Stacked into a pack 55 mm long, these sheets form the rotor core of a two-pole motor that turns at 1800 rpm inside magnets of 27.6 mm radius. The pack is pressed on a steel shaft with a knurl of 16.09 mm, carries 1.3 mWb, and holds twelve coils, one for each commutator bar, which puts 20 wires of 1.33 mm and a 0.25 mm lining in every slot; the wires go in from outside. A year's 10,000 motors take 1.1 million sheets, and the pack has to be handled as one piece.

The field in the rotor alternates at 30 Hz, so the core is 0.5 mm electrical steel, and over a million pieces a year call for a progressive die.

- **Outside:** 54 mm, which leaves a 0.6 mm air gap.
- **Teeth:** parallel, 3.5 mm wide. About 4.7 of them lie under a pole, so 1.3 mWb over 4.7 x 3.5 x 55 mm is 1.4 T.
- **Slots:** twelve, from 12.7 to 25.2 mm radius, with round roots that don't crease the lining. The 2.6 mm mouth passes a 1.33 mm wire.
- **Core behind the slots:** the ring is only 4.7 mm deep, which would see 2.5 T alone. The steel shaft shares the flux, and together they see 0.9 T at standstill. At 30 Hz eddy currents keep the flux in roughly the outer 2.5 mm of the solid shaft, so 1.3 mWb over 2 x (4.7 + 2.5) x 55 mm is 1.6 T, which the steel still carries.
- **Pegs:** four half-sheared pegs, 2 mm wide and 0.3 mm high, lock each sheet to the next. They sit at the roots of teeth, where the metal is widest. 110 pegged sheets alone would lock to the next pack in the die, so on every 110th stroke the die pierces four 2 mm holes instead. That sheet lies at the end where pegs would stand out, and its holes take its neighbour's pegs. The program builds both: `result` is the pegged sheet, 109 to a pack, and `end_lamination` is the pierced one.

The part in FreeCAD (millimetres):

```python
"""Rotor lamination."""

import math
import FreeCAD as App
import Part
from FreeCAD import Vector

CORE_D = 54
CORE_BORE = 16
LAMINATION_T = 0.5
SLOTS, TOOTH_W, SLOT_ROOT, SLOT_TOP, SLOT_MOUTH, SLOT_CORNER = 12, 3.5, 12.7, 25.2, 2.6, (0.6, 2)  # 20 wires of 1.33 over the enamel fill about 40% of a lined slot
PEG_R, PEG_D, PEG_H = 12, 2, 0.3  # four half-sheared pegs lock each lamination to the next


def polar(radius, angle):
    return Vector(radius * math.cos(math.radians(angle)), radius * math.sin(math.radians(angle)), 0)


PEGS = [polar(PEG_R, 180 / SLOTS + 90 * k) for k in range(4)]


def slot_half(radius):
    """Half the width of a slot between two parallel-sided teeth."""
    half = math.pi / SLOTS
    return radius * math.tan(half) - TOOTH_W / 2 / math.cos(half)


def slot_corners():
    """One slot along +x: its corners with their radii, from the mouth round the root and back."""
    upper = [(CORE_D / 2 + 1, SLOT_MOUTH / 2, 0), (SLOT_TOP, SLOT_MOUTH / 2, 0.3), (SLOT_TOP, slot_half(SLOT_TOP), SLOT_CORNER[0]), (SLOT_ROOT, slot_half(SLOT_ROOT), SLOT_CORNER[1])]
    return upper + [(x, -y, r) for x, y, r in upper[::-1]]


def rounded_face(corners):
    """A flat face from corners (x, y, radius), each rounded to its radius."""
    points = [Vector(x, y, 0) for x, y, r in corners]
    arcs = []
    for i, (x, y, r) in enumerate(corners):
        corner = points[i]
        if not r:
            arcs.append((corner, corner, corner))
            continue
        to_last = (points[i - 1] - corner).normalize()
        to_next = (points[(i + 1) % len(points)] - corner).normalize()
        half = to_last.getAngle(to_next) / 2
        setback = r / math.tan(half)
        inward = (to_last + to_next).normalize()
        arcs.append((corner + to_last * setback, corner + inward * (r / math.sin(half) - r), corner + to_next * setback))
    edges = []
    for i, (start, middle, end) in enumerate(arcs):
        edges.append(Part.LineSegment(arcs[i - 1][2], start).toShape())
        if corners[i][2]:
            edges.append(Part.Arc(start, middle, end).toShape())
    return Part.Face(Part.Wire(edges))


def slotted_disc(outer_d):
    slot = rounded_face(slot_corners()).extrude(Vector(0, 0, LAMINATION_T))
    plate = Part.makeCylinder(outer_d / 2, LAMINATION_T)
    return plate.cut([slot.rotated(Vector(0, 0, 0), Vector(0, 0, 1), 360 / SLOTS * k) for k in range(SLOTS)])


lamination = slotted_disc(CORE_D)
lamination = lamination.cut(Part.makeCylinder(CORE_BORE / 2, LAMINATION_T))
lamination = lamination.fuse([Part.makeCylinder(PEG_D / 2, PEG_H, peg + Vector(0, 0, LAMINATION_T)) for peg in PEGS])
lamination = lamination.cut([Part.makeCylinder(PEG_D / 2, PEG_H, peg) for peg in PEGS])

result = lamination.removeSplitter()
Part.show(result)
```
